Please design the housing of a spring balancer for a robot's shoulder. Datum: the trunnion axis, where it crosses the housing's own axis; forward is toward the arm.

Inside, a piston and three nested springs, the piston and the outer spring both 236 mm across, work between 195 mm behind the datum and the head. The head closes the front at +392 mm. It has a 244 mm pilot, 5 mm long, a 290 mm flange and eight M10 screws on a 267 mm circle. A fixed 30 mm guide rod is held in the rear wall, on the axis.

The springs push the head forward with up to 18.6 kN. Two 40 mm pins carry that, in bushes 44 mm outside and 20 mm long, between brackets 304 mm apart. The housing swings about 20° each way.

For fitting, the piston must be pushed 6 mm off the rear wall against 10.1 kN. Dusty hall; 300 a year.

In service the pull runs only from the head back to the trunnions. With a 264 mm outside and a 246 mm core the wall is 9 mm, and 18.6 kN over 7,200 mm² is under 3 MPa. Casting sets the wall, not load. Ductile iron, sand-cast round one core, gives the tube, closed rear, flange and trunnion bosses in one piece.

The core leaves 5 mm round the outer spring, so the bore stays as cast, except at the mouth. There the core narrows to 240 mm and leaves only 2 mm, which casting tolerance and a shifted core can use up, so piston and spring could jam. The 244 mm bore therefore runs on to 38 mm from the front, where it meets the wider core, and leaves 4 mm. Only the working faces are cut: the front with its 244 mm pilot, the rear boss with a 30 mm bore 33 mm long for the guide rod, and the trunnions.

The bosses measure 298 mm across, 3 mm clear of each bracket. Their 44 mm bores are 22 mm deep and stop short of the inside, so spring grease stays in. Two M12 threads in the rear wall take jack screws that lift the piston; afterwards set screws close them, or dust would get in there. A hole vents the shell as the piston moves. Each full stroke of the 60 mm rod, 274 mm, draws in 0.8 litres of air, and an open hole would lay the hall's dust on the greased springs. So the vent is a G 1/8 thread through the wall, and a sintered-bronze breather is screwed into it.

Even at rest the head's screws hold back about 10 kN, and the springs would drive a loosened head some 45 mm out against the rod's eye, or some 370 mm once that eye is unscrewed. Whoever undoes them must know that, so the shell says it on top, behind the flange, in cast letters 14 mm high: head under spring load, remove only in a press, stroke 380 mm. The outer spring pushes for 373 mm, so a stroke of 370 would fall just short.

The part in CadQuery (millimetres):

```python
"""Balancer shell."""

import cadquery as cq

STOCK = 3
LEAD_IN = 0.5
BORE_LEAD = 1
BREATHER = 9.728  # G 1/8
PITCH = {10: 1.5, 12: 1.75, BREATHER: 0.907}
SHELL, SHELL_BORE, SHELL_REAR, SHELL_FLOOR, SHELL_FRONT, SHELL_FLANGE, SHELL_COLLAR, SHELL_BOSS = 264, 244, -215, -201, 392, 290, 276, 149
SHELL_ROOM, SHELL_BOSS_FOOT = 246, 84
MOUTH_DEPTH = 38  # the bore for the head's pilot runs on until it meets the wider core, so piston and spring can't jam in the mouth
HEAD_BOLT_SIZE, HEAD_BOLT_PCD, HEAD_BOLT_COUNT, HEAD_BOLT_START = 10, 267, 8, 22.5
JACK_RADIUS = 70
GUIDE = 30
GUIDE_REAR = -234
TRUNNION_BUSH = (40, 44, 20)
WARNING = ["HEAD UNDER SPRING LOAD", "REMOVE ONLY IN A PRESS", "STROKE 380 MM"]
WARNING_FROM, LETTER_GRID, LETTER_STROKE, LETTER_PITCH, LINE_PITCH, LETTER_PROUD = 300, 3, 2, 11, 20, 1.5
LETTERS = {"A": "0003142320 0222", "D": "00041423211000", "E": "24040020 0212", "G": "240400202212", "H": "0004 2024 0222", "I": "1014", "K": "0004 240220",
           "L": "040020", "M": "0004122420", "N": "00042024", "O": "0004242000", "P": "0004242202", "R": "0004242202 1220", "S": "002022020424", "T": "1014 0424",
           "U": "04002024", "V": "041024", "Y": "1012 041224", "0": "0004242000", "3": "04242000 0222", "8": "0004242000 0222"}  # strokes on a grid 2 wide and 4 high: x and y in turn


def spun(points, blends=()):
    """A solid turned about z from (radius, z) points; blends: (point's number, radius)."""
    section = cq.Sketch().polygon([*points, points[0]])
    for k, radius in blends:
        section = section.vertices(cq.selectors.NearestToPointSelector((*points[k], 0))).fillet(radius).reset()
    return cq.Workplane("XZ").placeSketch(section).revolve(360, (0, 0, 0), (0, 1, 0))


def cut_seat(part, at, face, above, bore, depth, lead):
    """A machined round face with a bore in it: all above the face is cut away; lead: the chamfer at the bore's mouth."""
    tool = spun([(0, -depth), (bore / 2, -depth), (bore / 2, -lead), (bore / 2 + lead, 0), (face / 2, 0), (face / 2, above), (0, above)])
    return part.cut(cq.Workplane(obj=tool.val().moved(cq.Location(at))))


def cut_threads(part, places, size, depth):
    part = part.cut(places.circle(size / 2).extrude(-depth))
    # the drill goes on past the thread
    return part.cut(places.circle((size - PITCH[size]) / 2).extrude(-(depth + 2 * PITCH[size])))


TRUNNION_DEPTH = TRUNNION_BUSH[2] + 2


def shell_body():
    skin, collar, flange = SHELL / 2, SHELL_COLLAR / 2, SHELL_FLANGE / 2
    body = spun([(0, GUIDE_REAR - STOCK), (30, GUIDE_REAR - STOCK), (36, SHELL_REAR - 12), (skin, SHELL_REAR), (skin, SHELL_FRONT - 75), (collar, SHELL_FRONT - 67),
                 (collar, SHELL_FRONT - 49), (flange, SHELL_FRONT - 43), (flange, SHELL_FRONT + STOCK), (0, SHELL_FRONT + STOCK)], [(2, 6), (3, 26), (4, 8), (5, 8), (7, 4)])
    for side in (1, -1):
        boss = cq.Solid.makeCone(SHELL_BOSS_FOOT / 2, SHELL_BOSS_FOOT / 2 - 4, 32 + STOCK, cq.Vector(side * (SHELL_BOSS - 32), 0, 0), cq.Vector(side, 0, 0))
        body = body.union(cq.Workplane(obj=boss))
    return body


def shell_rooms():
    guide, room, mouth = GUIDE / 2 - STOCK, SHELL_ROOM / 2, SHELL_BORE / 2 - 2
    return spun([(0, GUIDE_REAR - 30), (guide, GUIDE_REAR - 30), (guide, SHELL_FLOOR), (room, SHELL_FLOOR), (room, SHELL_FRONT - 44), (mouth, SHELL_FRONT - 24), (mouth, SHELL_FRONT + 30),
                 (0, SHELL_FRONT + 30)], [(3, 4)])


def raised_letter(letter):
    part = cq.Workplane()
    for run in LETTERS[letter].split():
        corners = [cq.Vector(LETTER_GRID * int(x), LETTER_GRID * int(y), 0) for x, y in zip(run[::2], run[1::2])]
        for a, b in zip(corners, corners[1:]):
            stroke = cq.Workplane(cq.Plane((a + b) * 0.5, b - a, (0, 0, 1))).rect((b - a).Length + LETTER_STROKE, LETTER_STROKE).extrude(12)
            part = part.union(stroke)
    return part


def raised_warning():
    """On top of the shell, rooted in its wall; the letters' sides stand upright, so the pattern draws from a mould that parts through the trunnions."""
    skin = SHELL / 2
    shapes = {letter: raised_letter(letter).val() for letter in LETTERS}
    letters = []
    for row, line in enumerate(WARNING):
        for k, letter in enumerate(line):
            if letter != " ":
                at = cq.Plane((LINE_PITCH * (row - 1) + 2 * LETTER_GRID, skin - 7, WARNING_FROM - LETTER_PITCH * k), (0, 0, -1), (0, 1, 0))
                letters += shapes[letter].moved(cq.Location(at)).Solids()
    return cq.Workplane(obj=cq.Compound.makeCompound(letters)).intersect(cq.Workplane("XY").circle(skin + LETTER_PROUD).extrude(SHELL_FRONT))


def make_balancer_shell():
    shell = shell_body().cut(shell_rooms())

    front = cq.Plane((0, 0, SHELL_FRONT), (1, 0, 0), (0, 0, 1))
    rear = cq.Plane((0, 0, GUIDE_REAR), (1, 0, 0), (0, 0, -1))
    shell = cut_seat(shell, front, SHELL_FLANGE + 4, 12, SHELL_BORE, MOUTH_DEPTH, LEAD_IN)
    shell = cut_seat(shell, rear, 80, 12, GUIDE, SHELL_FLOOR - GUIDE_REAR + 1, LEAD_IN)
    for side in (1, -1):
        trunnion = cq.Plane((side * SHELL_BOSS, 0, 0), (0, 0, 1), (side, 0, 0))
        shell = cut_seat(shell, trunnion, SHELL_BOSS_FOOT + 4, STOCK, TRUNNION_BUSH[1], TRUNNION_DEPTH, BORE_LEAD)

    head_bolts = cq.Workplane(front).polarArray(HEAD_BOLT_PCD / 2, HEAD_BOLT_START, 360, HEAD_BOLT_COUNT)
    shell = cut_threads(shell, head_bolts, HEAD_BOLT_SIZE, 20)
    # two screws push the piston off the floor for fitting
    jacks = cq.Workplane(cq.Plane((0, 0, SHELL_REAR - 10), (1, 0, 0), (0, 0, -1))).pushPoints([(0, -JACK_RADIUS), (0, JACK_RADIUS)])
    shell = cut_threads(shell, jacks, 12, SHELL_FLOOR - SHELL_REAR + 12)
    # a vent; its breather keeps the dust out
    vent = cq.Workplane(cq.Plane((-SHELL / 2 - 1, 0, SHELL_FLOOR + 80), (0, 0, 1), (-1, 0, 0)))
    shell = cut_threads(shell, vent, BREATHER, 16)

    return shell.union(raised_warning())


result = make_balancer_shell()
```
